Sliding steel tubes in a mobile machine run on plastic pads 200 x 100 mm and 12 mm thick, in a nominal gap of 17.5 mm that varies with tubes and welds. Design the packing piece behind each pad, which should leave 1 to 2 mm of play. Measured from the pad's middle, some pads are held by two M8 screws at (±40, 0) and others by two M6 screws at (45, ±40); one piece should serve both. The hardest-loaded pad presses with 330 kN, outdoors in wet dirt, and 450 pieces are needed a year.

The gap decides the thickness: 17.5 − 12 − 4 leaves 1.5 mm of play, so the nominal shim is 4 mm. Where a tube comes out large or small, the same outline can be cut from another sheet.

It covers the pad's full 200 x 100 mm, so the plastic is backed everywhere. Less the holes, the pressure is 330,000 / 19,750 = 16.7 MPa, little for mild steel. Four 9 mm holes take both screw patterns, so the stores hold one part instead of two. The M6 screws have room to spare in them, which does no harm in a packing piece. Laser cutting needs no tool, and zinc plating keeps rust from changing the fit. The corners are rounded to 3 mm.

CAD program (CadQuery, mm):

```python
"""Narrow shim."""

import cadquery as cq

SIDES = (-1, 1)


def grid(u, v, centre=(0, 0)):
    """Four points u by v apart, or two if one of these is 0."""
    return sorted({(centre[0] + a * u / 2, centre[1] + b * v / 2) for a in SIDES for b in SIDES})


CLEAR = {3: 3.2, 5: 5.5, 6: 6.6, 8: 9, 10: 11, 12: 13.5, 16: 17.5, 20: 22, 24: 26}
NARROW_PAD = (200, 100)
NARROW_PAD_BOLTS = grid(80, 0)
SHIM_T = 4
BOX_PAD_BOLTS = grid(0, 80, (45, 0))

result = (
    cq.Workplane("XY")
    .box(*NARROW_PAD, SHIM_T, centered=(True, True, False))
    .edges("|Z")
    .fillet(3)
    .faces(">Z")
    .workplane()
    .pushPoints(NARROW_PAD_BOLTS + BOX_PAD_BOLTS)
    .hole(CLEAR[8])
)
```
